Close the underside of a robot arm's foot, which bolts flat onto a bench where coolant mist and drips are common. The foot has a recess of Ø147, 4.5 mm deep from the mounting face, with six M3 threads 7 mm deep on a 138 mm circle, the first at 0°; inside them a 126 × 2 mm O-ring lies in a groove 1.5 mm deep round a Ø122 opening. Nothing may stand beyond the mounting face, the only load is the O-ring's squeeze, the closure must come off for wiring work, and 500 are needed a year.

The closure only has to press an O-ring and stay inside a 4.5 mm recess, so a flat disc is enough. I laser cut it from 5052-H32 sheet, which resists coolant and needs no tool at 500 a year.

The sheet is 2 mm thick. An M3 button head adds 1.65 mm, so the stack takes 3.65 mm and the heads stay 0.85 mm inside the mounting face. A normal cap head, 3 mm high, would stand out by 0.5 mm.

The disc is Ø146, which leaves 0.5 mm all round in the recess. Six Ø3.4 holes on the 138 mm circle match the threads. The disc sits flat on the recess floor and squeezes the 2 mm cord into its 1.5 mm groove, a quarter of its thickness. The sealing face stays plain, with no bends or forms.

The part in FreeCAD (millimetres):

```python
"""Foot cover. Z = 0 is its outer face, 2.5 mm inside the foot's mounting face; +Z points into the foot."""

import math
import FreeCAD as App
import Part
from FreeCAD import Vector

CLEARANCE = {2.5: 2.9, 3: 3.4, 4: 4.5, 6: 6.6, 8: 9}
COVER_D = 146
COVER_THICK = 2
COVER_CIRCLE = 138
COVER_SCREW_COUNT = 6


def polar(r, angle, z=0):
    return Vector(r * math.cos(math.radians(angle)), r * math.sin(math.radians(angle)), z)


def spaced(count, start=0.5):
    return [360 / count * (k + start) for k in range(count)]


cover = Part.makeCylinder(COVER_D / 2, COVER_THICK)
holes = [
    Part.makeCylinder(CLEARANCE[3] / 2, COVER_THICK + 2, polar(COVER_CIRCLE / 2, a, -1))
    for a in spaced(COVER_SCREW_COUNT, 0)
]

result = cover.cut(holes)
Part.show(result)
```
